At the outer end of a balancer's boom, an 80 × 80 × 4 mm steel tube, a welded cross hub swings by 41° each way on a 25 mm pin between two cheeks that stand 100 mm apart. It houses two sealed double-row ball bearings, 25 × 62 × 25.4 mm, one toward each cheek with a 5 mm spacer between, and a load hanging to the side tilts it with 900 N m. The yearly need is 60.

The spacers leave 90 mm for the hub. With a bearing flush at each end, their centres stand 64.6 mm apart, and 900 N m becomes a pair of 14 kN forces. Moving them inward would only raise that.

The hub is turned from thick S355 tube, 80 mm outside to match the boom's height. That leaves a 9 mm wall round the bearings. Welding pulls a ring out of round, so the seats are bored afterwards.

Both seats are one straight bore of 61.99 mm, cut in a single pass, so they are in line. A solid shoulder between them would prevent that. Two circlips, in grooves 65 mm in diameter and 2.15 mm wide, serve as shoulders instead. The bore's ends have 1 mm lead-ins for pressing.

The model, in build123d:

```python
"""End hub."""

from collections import namedtuple
from build123d import *

LEAD = 1
PRESS = 0.02
Ring = namedtuple("Ring", "bore od width")
Clip = namedtuple("Clip", "thick groove slot band lug hole gap")
BOOM_BEARING = Ring(25, 62, 25.4)
HUB_SEAT = BOOM_BEARING.od - PRESS / 2  # M7
HUB_CLIP = Clip(2, 65, 2.15, 5.5, 7.3, 2.5, 8.1)  # DIN 472 62 x 2
SHORT_SPACER = 5
HUB_D, CHEEK_GAP = 80, 100
END_HUB_L = CHEEK_GAP - 2 * SHORT_SPACER


def half_section(*corners, rounds=()):
    """The half section of a turned piece about z, from its corners: (diameter, z) or (diameter, z, chamfer); rounds: (diameter, z, radius)."""
    with BuildSketch(Plane.XZ) as section:
        Polygon(*[(corner[0] / 2, corner[1]) for corner in corners], align=None)
        for d, z, size in (corner for corner in corners if len(corner) == 3):
            chamfer(section.vertices().sort_by_distance((d / 2, z, 0))[0], size)
        for d, z, radius in rounds:
            fillet(section.vertices().sort_by_distance((d / 2, z, 0))[0], radius)
    return section.sketch


length = END_HUB_L

bore, groove = HUB_SEAT, length / 2 - BOOM_BEARING.width
with BuildPart() as hub:
    revolve(half_section((bore, 0), (HUB_D, 0), (HUB_D, length / 2, LEAD), (bore, length / 2, LEAD), (bore, groove - HUB_CLIP.thick + HUB_CLIP.slot),
                         (HUB_CLIP.groove, groove - HUB_CLIP.thick + HUB_CLIP.slot), (HUB_CLIP.groove, groove - HUB_CLIP.thick), (bore, groove - HUB_CLIP.thick)), Axis.Z)
    mirror(about=Plane.XY)

result = hub.part
```
